A reducer's input bearing, 30 × 47 × 9 mm, sits in a 47 mm bore between two circlips, and this piece must take up the float that the circlip grooves and the bearing's width leave, because float becomes backlash through the helical sun. It lies between the bearing's outer ring and one circlip, where the gap is nominally 0.5 mm and varies by 0.2 either way. The bearing's shields reach out to 41.9 mm and lie a little below the faces of its rings, and a 33 mm collar turns inside. Thrust reaches 386 N, in grease; one is fitted per reducer, at 1,500 reducers a year.

The gap differs from one reducer to the next, so this is one of a set from 0.3 to 0.7 mm thick, and the fitter picks the one that drives the circlips against the far walls of their grooves. The nominal piece is 0.5 mm.

I cut it by laser from hard spring-steel strip and tumble off the burr. One outline serves every thickness, so no die is needed for what are small lots of each. Hard strip also brings its own accurate thickness.

The outside is 46.8 mm, which drops into the bore with 0.1 mm all round. The 42 mm bore keeps the shim on the bearing's outer ring, and leaves 4.5 mm to the turning collar. If the shim lies 0.1 mm off centre, it reaches 0.05 mm over the edge of the shields, but they lie below the ring's face, so it doesn't touch them. On that area 386 N is only about 1.2 MPa.

The part in CadQuery (millimetres):

```python
"""Shim."""

import cadquery as cq

SHIM_THICK = 0.5  # each is picked to drive its retaining rings against the far walls of their grooves
SHIM = (42, 46.8)


def flat_ring(bore, outside, thick):
    return cq.Workplane("XY").circle(outside / 2).circle(bore / 2).extrude(thick)


result = flat_ring(*SHIM, SHIM_THICK)
```
